A cabinet door opens to 120° and must then stay open by itself. Its stay ends in a pin that slides in a slotted track; your part holds that pin at the slot's end until someone pushes the door shut. It should take about 30 N along the slot to free the pin, which is 6 N at the door's handle.

Take the pin's centre at its stop as x = 0, and the steel deck as z = 0. The pin comes and goes from the +x side. Its head is 13 mm in diameter and 3.1 high, and can rise until it meets the track's underside at z 6. The track is 28 wide. Its left foot, x -51.8 to -29.8, leaves a gap of 0.6 over the deck and has an M5 screw through it at x -44.8.

The place is indoors and dry, but nobody will grease it. 1,000 a year.

The head must pass a bump and rest behind it, and the only room is between head and deck. I use a strip of hard 301 stainless, 0.6 × 12 mm, bowed up to a crest 12.2 mm before the stop. It needs no coating or grease.

The crest stands 3.9 mm high. The head, pressed up against the track, leaves 2.9, so the bow gives by about 1 mm. Over its 36 mm span, with both ends free to turn, it would have 48 × 190,000 × 0.216 / 36³ = 42 N/mm. But 24 mm of flat strip ties its left end to the clamped tail. That end takes a moment of 36² / 16 / (36 / 3 + 24 / 4) = 4.5 Nmm for each newton on the crest, which makes the bow 1.6 times as stiff: 68 N/mm, hence about 66 N. With a 10.4° flank and friction of 0.15 above and below the head, freeing the pin takes 66 × (0.18 + 0.30) = 32 N. The crest sees 66 × (36 / 4 - 4.5 / 2) / 0.72 = 620 MPa, which soft stainless would not spring back from.

The width sets the hold. There is room under the track for a strip of 20 mm, but it would load the head with 110 N and hold the pin with 53 N where about 30 is wanted, or some 10 N at the handle instead of 6. The stress is the same at either width.

The tail lies under the track's foot, with a 5.5 mm hole for its screw. The other end is a free 8 mm toe, because the bow grows longer as it flattens.

The strip is laser-cut and bowed on a press brake.

The model, in build123d:

```python
"""Stay catch. A bow under the track, its toe free on the deck. It brakes the pin's head, and holds it at the slot's end.
Here x = 0 is the cabinet's middle; the pin's centre at its stop is x = -33.9. The deck is z = 0."""

import math
from build123d import *

HINGE_X = -286
HINGE_Y = 7.5
DOOR_SWING = 120
STAY_PIVOT = (-160, 43)
STAY_L = 340
STAY_PLAY = 0.2
TRACK_Y = 67
TRACK_LAND = 14
TRACK_RAMP = 16
TRACK_FOOT = 22
TRACK_SCREW = 7
BOW_W, BOW_T, BOW_SPAN, BOW_RISE, BOW_CREST, BOW_TOE = 12, 0.6, 36, 3.3, 12, 8  # the pin's head presses it down by 1, with about 66 N; the load grows with the width
SHOULDER_D = 8
CUT = Mode.SUBTRACT


def pierce(plane, points, d, depth):
    """Round holes from a sketch plane."""
    with BuildSketch(plane) as holes:
        with Locations(*points):
            Circle(d / 2)
    extrude(holes.sketch, depth, mode=CUT)


def strip(start, heading, steps, t):
    """Section of sheet t thick, left of a line of flats (lengths) and bends (angle, inside radius)."""
    at, way = Vector(*start), Vector(1, 0).rotate(Axis.Z, heading)
    left = way.rotate(Axis.Z, 90)
    edges = [Edge.make_line(at, at + left * t)]
    for step in steps:
        if isinstance(step, tuple):
            angle, r = step
            centre = at + left * (r + t if angle > 0 else -r)
            for arm in (at - centre, at + left * t - centre):
                edges.append(Edge.make_three_point_arc(*(centre + arm.rotate(Axis.Z, angle * f) for f in (0, 0.5, 1))))
            at, way, left = centre + (at - centre).rotate(Axis.Z, angle), way.rotate(Axis.Z, angle), left.rotate(Axis.Z, angle)
        else:
            edges += [Edge.make_line(p, p + way * step) for p in (at, at + left * t)]
            at += way * step
    section = Face(Wire([*edges, Edge.make_line(at, at + left * t)]))
    return section if section.normal_at().Z > 0 else -section


def folded(corners, t, radius=None):
    """Section of sheet t thick, left of the line through the corners; the inside radius is t, the one given, or a corner's third number."""
    legs = [Vector(*b[:2]) - Vector(*a[:2]) for a, b in zip(corners, corners[1:])]
    steps, used = [], 0
    for corner, a, b in zip(corners[1:], legs, legs[1:]):
        turn, r = math.atan2(a.cross(b).Z, a.dot(b)), (*corner, radius or t)[2]
        setback = (r + t if turn > 0 else r) * math.tan(abs(turn) / 2)
        steps += [a.length - used - setback, (math.degrees(turn), r)]
        used = setback
    return strip(corners[0], math.degrees(math.atan2(legs[0].Y, legs[0].X)), [*steps, legs[-1].length - used], t)


def stay_slider(swing):
    """The x of the stay's sliding pin when the door stands so many degrees open."""
    hinge = Vector(HINGE_X, HINGE_Y)
    pivot = hinge + (Vector(STAY_PIVOT) - hinge).rotate(Axis.Z, -swing)
    return pivot.X + math.sqrt(STAY_L ** 2 - (TRACK_Y - pivot.Y) ** 2)


def track_ends(beyond=0):
    """The x of the slot's two centres, or so far beyond them. The shut door's pin stays clear of the far end."""
    return stay_slider(DOOR_SWING) + STAY_PLAY - beyond, stay_slider(0) + SHOULDER_D / 2 + beyond


def track_screws():
    return track_ends(TRACK_LAND + TRACK_RAMP + TRACK_FOOT - TRACK_SCREW)


tail, crest = track_ends(TRACK_LAND + TRACK_RAMP + TRACK_FOOT)[0], track_ends()[0] + BOW_CREST
with BuildPart() as catch:
    section = folded([(tail, 0), (crest - BOW_SPAN / 2, 0), (crest, BOW_RISE), (crest + BOW_SPAN / 2, 0), (crest + BOW_SPAN / 2 + BOW_TOE, 0)], BOW_T, 4 * BOW_T)
    extrude(Plane.XZ * section, BOW_W / 2, both=True)
    pierce(Plane.XY, [(track_screws()[0], 0)], 5.5, BOW_T)

result = catch.part
```
